We need the side plate for a grapple's frame: two per frame, 110 mm apart inside, 600 a year. It hangs from the top plate and carries both jaw pivots.

Datum is the middle of the mounting face, x forward, z up. The top plate's underside is at z −20. Welded into the side plate are a 50 mm boss at x −206, z −142 and a 48 mm tube end at x 204, z −186. A belly plate is welded under it at z −238, from x −17 to 101. A tie plate closes the rear between (−229, −118) and (−254, −160).

The customer's M16 bolts at x ±70 reach down to z −42 and dip 1 mm into this plate's plane.

Size it for a jammed jaw tip in the middle plane: 8.3 kN per side plate, fore and aft, at z −559. Keep it light; the frame has a tight mass limit.

The jammed tip bends the plate where it meets the top plate, and the bolts limit the width there. I make that neck 110 mm wide, x ±55, which passes between the bolts. At 8 mm thick it sees 8.3 kN × 539 mm = 4.5 kNm on 8 × 110² / 6 = 16,100 mm³, or about 280 MPa.

Behind the neck the outline steps out at z −46, just under the rear bolt. That inner corner raises the stress, so it gets a 20 mm radius. S355 would leave too little there; wear steel of 450 HB yields above 1,000 MPa and keeps the plate thin.

The edges run about 32 mm from each pivot's centre, which leaves 7 mm of plate round boss and tube. Both holes are 0.3 mm over size, so the parts slide in before welding. The plate is flat, so it is laser-cut complete.

The model, in build123d:

```python
"""Cheek, the frame's side plate, drawn flat: x and y are the brief's x and z, from the same datum, and z runs through the thickness."""

from build123d import *

P1, P2 = Vector(-206, -142), Vector(204, -186)      # pivots of the wide and the narrow jaw
TOP_T = 20
CHEEK_T = 8
CHEEK_NECK = 55
BOLT_ROOM, NECK_R = Vector(-101, -46), 20   # a rounded step in the cheek, for the end of the rear mounting bolt
WELD_PLAY = 0.3                             # of a cut hole round what is welded into it
BELLY_X = -17
BELLY_Y = -238
BELLY_L = 118
NOSE, NOSE_ANGLE, NOSE_L = Vector(-229, -118), 240, 49
NOSE_END = NOSE + Vector(NOSE_L, 0).rotate(Axis.Z, NOSE_ANGLE)
CHEEK = [(CHEEK_NECK, -TOP_T, 0), (-CHEEK_NECK, -TOP_T, 0), (-CHEEK_NECK, BOLT_ROOM.Y, NECK_R), (BOLT_ROOM.X, BOLT_ROOM.Y, 0),
         (NOSE.X, NOSE.Y, 0), (NOSE_END.X, NOSE_END.Y, 0), (BELLY_X, BELLY_Y, 0), (BELLY_X + BELLY_L, BELLY_Y, 0),
         (235, -212, 31), (235, -159, 31), (70, -130, 20)]
BOSS_SPIGOT = 50
TUBE_END_D = 48


def outline(corners):
    """A plate's outline, with its corners rounded."""
    with BuildSketch(mode=Mode.PRIVATE) as plate:
        Polygon(*[corner[:2] for corner in corners], align=None)
        for x, y, radius in corners:
            if radius:
                fillet(plate.vertices().sort_by_distance((x, y, 0))[0], radius)
    return plate.sketch


with BuildPart() as cheek:
    extrude(outline(CHEEK), CHEEK_T)
    for centre, d in ((P1, BOSS_SPIGOT), (P2, TUBE_END_D)):
        with Locations(centre):
            Hole((d + WELD_PLAY) / 2)

result = cheek.part
```
